A robot's joint drive ends in a round circuit board that needs a cover against knocks and stray cables. Measured backward from the motor housing's rear face, 82 mm across, a 67.8 mm ledge rises 2.5 mm and carries the board, 67.4 mm across and 1.6 thick; six M3 tie screws pass on a 76 mm circle at 45, 90, 135, 225, 270 and 315 degrees, a cable leaves along the axis through a 9.5 mm bore, and plugs enter from the side at 0 degrees, where the ledge is cut away 45 mm wide and the power sockets' middles lie 24 mm from the axis. On two drives in three the bracket that carries the whole joint is clamped against the cover's rim by the same screws, and leaves a bore 70.1 mm wide and 11.2 deep for the rest; 90 covers are needed a year, for use indoors.

The rim lies in the clamped joint between bracket and motor, so it must not creep. That rules out plastic, and I turn the cover from 6061 bar. The rim is 82 mm across and 2 mm thick, with six 3.4 mm holes for the tie screws.

Inside, a 68 mm bore centres the cover on the 67.8 mm ledge and clears the board by 0.3 mm all round. The crown is 70 mm across, so its wall is 1 mm, and it stands 9.5 mm behind the rim. That leaves 1.7 mm to the bottom of the bracket's bore, and 6.4 mm behind the board for its components.

A 14 mm hole on the axis lets the cable through with room to bend. For the plugs I mill one slot 45 mm wide, as wide as the gap in the ledge. It starts 14 mm from the axis, 10 mm inside the middles of the power sockets, and runs out through crown and rim, so the cover drops on over sockets that overhang the board.

CAD program (OpenSCAD, mm):

```openscad
// Medium driver cover. z = 0 is the mounting face at the drive's front; the motor housing's rear face lies at z = -47.5, and backward is -z.

$fn = 192;
eps = 0.01;

CLEARANCE = 3.4; // M3
LEAD_IN = 0.4;
TUBE_D = 12;
COVER_T = 2;
CROWN_H = 11.5;
CROWN_WALL = 1;

d = 82; // body
ties_circle = 76;
ties_angles = [45, 90, 135, 225, 270, 315];
crown = 70; // the driver's cover
notch = 45; // for the plugs
notch_x = 24 - 10;
notch_r = 3.5;

z_back = -47.5;
z_end = z_back - CROWN_H;
inner = crown - 2 * CROWN_WALL;
brim = z_back - COVER_T;

module oblong(u0, u1, v0, v1, r) {
    translate([u0 + r, v0 + r])
        offset(r = r)
            square([u1 - u0 - 2 * r, v1 - v0 - 2 * r]);
}

module shell() {
    bore_r = TUBE_D / 2 + 1;
    rotate_extrude()
        polygon([
            [bore_r, z_end + 0.3],
            [bore_r + 0.3, z_end],
            [crown / 2 - 0.6, z_end],
            [crown / 2, z_end + 0.6],
            [crown / 2, brim],
            [d / 2 - LEAD_IN, brim],
            [d / 2, brim + LEAD_IN],
            [d / 2, z_back],
            [inner / 2 + LEAD_IN, z_back],
            [inner / 2, z_back - LEAD_IN],
            [inner / 2, z_end + CROWN_WALL],
            [bore_r, z_end + CROWN_WALL]
        ]);
}

difference() {
    shell();

    for (a = ties_angles)
        rotate([0, 0, a])
            translate([ties_circle / 2, 0, brim - eps])
                cylinder(d = CLEARANCE, h = COVER_T + 2 * eps);

    // the plugs' way in; XT60 sockets overhang the board
    translate([0, 0, z_end - eps])
        linear_extrude(height = CROWN_H + 2 * eps)
            oblong(notch_x, d, -notch / 2, notch / 2, notch_r);
}
```
